The index knuckle of a robotic hand shows the end of its steel pin on the thumb side. A strip on the finger should hide it and ride along as the finger folds 80°.

- From the pin's axis, the finger's body starts 4 mm up. It offers a flat for the strip, turned 15° toward the rear. The strip's middle goes 6.5 mm above the axis and 3 mm behind it.
- The pin is 3 mm thick. Its end lies 1.2 to 2 mm below the plane of that flat.
- Below the finger the strip passes over the palm, which has a flat 0.4 mm under the same plane.
- Fingers and sleeves will catch on it, and it must neither break nor scratch.
- One a year.

Almost half of this strip hangs free over a moving gap, so anything stiff would snap when caught. Natural rubber, 1.5 mm thick, gives way and springs back.

It stays flat in use, so it is simply laser-cut from sheet. No forming is needed.

The strip is 42 mm long. That leaves enough length on the finger's flat for glue while the lower end reaches past the pin. Its sides are arcs: 11 mm wide in the middle, to cover the 3 mm pin, and 3 mm at the ends. The corners are rounded to 1 mm, so that they don't lift or catch.

CAD program (CadQuery, mm):

```python
"""Rear strip. The origin is the middle of its inner face, 6.5 above the pin's axis and 3 behind it; x runs up the finger and z away from the hand."""

import cadquery as cq

STRIP_L, STRIP_W, STRIP_END, STRIP_T = 42, 11, 3, 1.5  # rubber strip that covers the index knuckle's outer end

long, wide, end = STRIP_L / 2, STRIP_W / 2, STRIP_END / 2

strip = (
    cq.Workplane("XY")
    .moveTo(-long, -end)
    .threePointArc((0, -wide), (long, -end))
    .lineTo(long, end)
    .threePointArc((0, wide), (-long, end))
    .close()
    .extrude(STRIP_T)
    .edges("|Z")
    .fillet(1)
)

result = strip
```
